- It frames the open end of a sheet-steel battery tunnel and takes the screws of the battery's door.
- Datum: the tunnel's outer underside and its vertical centre line.
- The tunnel is 194 mm wide and 182 high outside, with rounded corners of 3.8 mm.
- The pack is 160 mm wide and 145 high, with its underside at 17.9 mm. Guides inside leave it 0.75 mm of play at each side; they should steer it, not this piece.
- The door covers the tunnel's width up to 168 mm. It has M4 screws 90 mm either side of the centre, at heights of 22 and 152 mm.
- Load: door and pack, about 10 kg, jolted sideways at up to 1 g.
- Damp air. Fifty are needed each year.

The piece is a ring with threads in it. It is laser-cut from S235, welded to the tunnel's end and tapped afterwards, so that weld heat can't spoil the threads. Against the damp it is then painted together with the tunnel, with the threads plugged.

Thickness comes from the screws: 4.76 mm gives M4 nearly seven turns without nuts. The load hardly counts, as 10 kg at 1 g is 98 N, or 25 N a screw.

The opening is 163 x 148 mm, which leaves 1.5 mm round the pack. That is twice the guides' side play, so the pack follows the guides and doesn't rub on the frame. The corners of the opening are rounded by 2 mm.

The side bars are 15.5 mm wide, and the threads sit within them with at least 5 mm of metal at each side. The door overlaps the opening's top by 3.6 mm.

The part in build123d (millimetres):

```python
"""Door frame, drawn flat: y is up, and the tunnel's outer underside lies at y = 128. The face at z = 0 is welded to the tunnel."""

import math
from build123d import *

TUNNEL_X = 97
TUNNEL_Z = (128, 310)
TUNNEL_T = 1.9
DOOR_FRAME_T = 4.76
BATTERY, DOOR_PLAY = (160, 315, 145), 1.5
SLIDE_H = 16
DOOR_SCREWS = [(x, z) for x in (-90, 90) for z in (150, 280)]


def outline(*corners, plane=Plane.XY):
    """A polygon. A third figure at a corner chamfers it, or rounds it if negative."""
    with BuildSketch() as sketch:
        turn = sum(a[0] * b[1] - a[1] * b[0] for a, b in zip(corners, corners[1:] + corners[:1]))
        Polygon(*[c[:2] for c in corners][:: 1 if turn > 0 else -1], align=None)
        for x, y, size in (c for c in corners if len(c) == 3):
            corner = min(sketch.vertices(), key=lambda v: math.hypot(v.X - x, v.Y - y))
            chamfer(corner, size) if size > 0 else fillet(corner, -size)
    return plane * sketch.sketch


TUNNEL_FLOOR = TUNNEL_Z[0] + TUNNEL_T


def tunnel_face(top=TUNNEL_Z[1]):
    return outline(*[(x * TUNNEL_X, z, -2 * TUNNEL_T) for x, z in ((-1, TUNNEL_Z[0]), (1, TUNNEL_Z[0]), (1, top), (-1, top))])


BATTERY_Z = TUNNEL_FLOOR + SLIDE_H

side, sill, top = BATTERY[0] / 2 + DOOR_PLAY, BATTERY_Z - DOOR_PLAY, BATTERY_Z + BATTERY[2] + DOOR_PLAY
with BuildPart() as part:
    extrude(tunnel_face(), DOOR_FRAME_T)
    extrude(outline((-side, sill, -2), (side, sill, -2), (side, top, -2), (-side, top, -2)), DOOR_FRAME_T, mode=Mode.SUBTRACT)
    with Locations(*DOOR_SCREWS):
        Hole(2)

result = part.part
```
